- This rib closes each end of a drone's centre wing and ties both skins to the two spars.
- Datum: leading edge, x aft, z up from the chord plane.
- Section: four-digit aerofoil, chord 460, 14.5% thick, 3% camber. The skins are 0.4 thick and reach the rib directly.
- Main spar: 45 diameter at x = 147, z = 9.5. Rear spar: 20 diameter at x = 313, z = 9.5.
- A round cable socket, 14 in diameter, is bonded in at x = 222, z = 9.5.
- The wing ends 2 mm outboard of the rib's middle plane; the next panel starts 2 mm further out.
- Load: about 80 N of lift at 3.8 g, from half a rib bay.
- Damp air, summer heat.
- 120 a year.

Eighty newtons is little, so the rib is there to hold shape and give glue a good edge. Birch plywood 2 mm thick does both, bonds well to skins and anodised tube, and is laser-cut straight from the drawing. Thin epoxy varnish keeps damp out. At this thickness its outer face lies 1 mm inside the wing's end.

The outline follows the skins' inner faces with a 0.15 mm glue line all round. It stops 25 mm before the trailing edge, where the section runs out into a weak point. The holes for spars and socket are 0.3 mm over size, again 0.15 mm of glue a side.

What remains is lightened: a 66 × 22 mm slot ahead of the main spar, and round holes of 33 and 14 mm before and behind the rear spar, which leave broad rims beside the skins.

The part in FreeCAD (millimetres):

```python
"""End rib. x points forward from the leading edge, so places aft of it are negative; y = 0 is the rib's middle plane."""

import math
import FreeCAD as App
import Part
from FreeCAD import Vector

BOND = 0.15  # glue line
WING_SKIN = 0.4
EDGE_GAP = 0.12
WING_FOIL = (0.145, 0.03, WING_SKIN)  # thickness and camber over the chord
ROOT_CHORD = 460
LINER = {1: 4, -1: 3}  # upper and lower
SPAR_X, REAR_SPAR_X, SPAR_Z = -147, -313, 9.5
SPAR_TUBE = (45, 2.3)
REAR_TUBE = (20, 1.8)
RIB = 2
RIB_TAIL = 25
RIB_RIM = 7
LEAD_X, LEAD_HOLE = -222, 14  # way of the servo lead through the ribs
POWER_SLOT = (-74, 66, 22)  # middle, length and height of the slot ahead of the main spar; no cable passes it in this rib, where it only saves weight


def cos(angle):
    return math.cos(math.radians(angle))


def spline(points):
    curve = Part.BSplineCurve()
    curve.interpolate(Points=points, Parameters=[float(k) for k in range(len(points))])
    return curve.toShape()


def foil_z(chord, behind, side, foil):
    """Height of the upper (side 1) or lower (-1) face at a distance behind the leading edge."""
    thick, camber, skin = foil
    s = behind / chord
    half = 5 * thick * (0.2969 * math.sqrt(s) - 0.126 * s - 0.3516 * s**2 + 0.2843 * s**3 - 0.1036 * s**4)  # NACA four-digit
    mean = camber * ((0.8 * s - s**2) / 0.16 if s < 0.4 else (0.2 + 0.8 * s - s**2) / 0.36)
    return chord * (mean + side * half) + side * (skin + EDGE_GAP) * s


def foil_slope(chord, behind, side, foil):
    return side * (foil_z(chord, behind + 0.001, side, foil) - foil_z(chord, behind, side, foil)) / 0.001 * side


def inner_z(chord, behind, side, foil, inset):
    """Height of a face that lies inset inside the upper or the lower one."""
    return foil_z(chord, behind, side, foil) - side * inset * math.hypot(1, foil_slope(chord, behind, side, foil))


def inner_point(chord, behind, side, foil, inset):
    """A point of the upper or the lower face, moved inward square to it."""
    slope = side * foil_slope(chord, behind, side, foil)
    norm = math.hypot(1, slope)
    return -behind - inset * slope / norm, foil_z(chord, behind, side, foil) - side * inset / norm


def foil_points(chord, side, foil, inset, upto):
    """One face from the leading edge back, moved inward by inset."""
    count = 20
    between = [inner_point(chord, upto * (1 - cos(90 * k / count)), side, foil, inset) for k in range(1, count)]
    return [(-inset, 0), *between, (-upto, inner_z(chord, upto, side, foil, inset))]


def lining(side):
    """Depth of a skin and its liner, with their glue lines."""
    return WING_SKIN + LINER[side] + 2 * BOND


def foil_face(chord, foil, inset, upto, y):
    outline = foil_points(chord, 1, foil, inset, upto)[::-1] + foil_points(chord, -1, foil, inset, upto)[1:]
    points = [Vector(x, y, z) for x, z in outline]
    tail = Part.makeLine(points[-1], points[0])
    return Part.Face(Part.Wire([spline(points), tail]))


def lightening(chord, foil, nose, behind):
    """Centre and diameter of a round hole that leaves a rim on a rib."""
    top, low = (foil_z(chord, behind, side, foil) for side in (1, -1))
    return (nose - behind, round((top + low) / 2)), round(top - low - 2 * (RIB_RIM + lining(-1)))


def slot(x, z, length, height):
    """A slot with round ends, right through the rib."""
    r, half, y = height / 2, (length - height) / 2, -RIB
    a, b = Vector(x - half, y, z + r), Vector(x + half, y, z + r)
    c, d = Vector(x + half, y, z - r), Vector(x - half, y, z - r)
    edges = [
        Part.LineSegment(a, b).toShape(),
        Part.Arc(b, Vector(x + half + r, y, z), c).toShape(),
        Part.LineSegment(c, d).toShape(),
        Part.Arc(d, Vector(x - half - r, y, z), a).toShape(),
    ]
    return Part.Face(Part.Wire(edges)).extrude(Vector(0, 2 * RIB, 0))


# An end rib fills the skins.
rib = foil_face(ROOT_CHORD, WING_FOIL, WING_SKIN + BOND, ROOT_CHORD - RIB_TAIL, -RIB / 2).extrude(Vector(0, RIB, 0))

holes = [((SPAR_X, SPAR_Z), SPAR_TUBE[0] + 2 * BOND), ((REAR_SPAR_X, SPAR_Z), REAR_TUBE[0] + 2 * BOND), ((LEAD_X, SPAR_Z), LEAD_HOLE + 2 * BOND)]
for (x, z), d in holes + [lightening(ROOT_CHORD, WING_FOIL, 0, behind) for behind in (260, 345)]:
    rib = rib.cut(Part.makeCylinder(d / 2, 2 * RIB, Vector(x, -RIB, z), Vector(0, 1, 0)))
rib = rib.cut(slot(POWER_SLOT[0], SPAR_Z, *POWER_SLOT[1:]))

result = rib
Part.show(result)
```
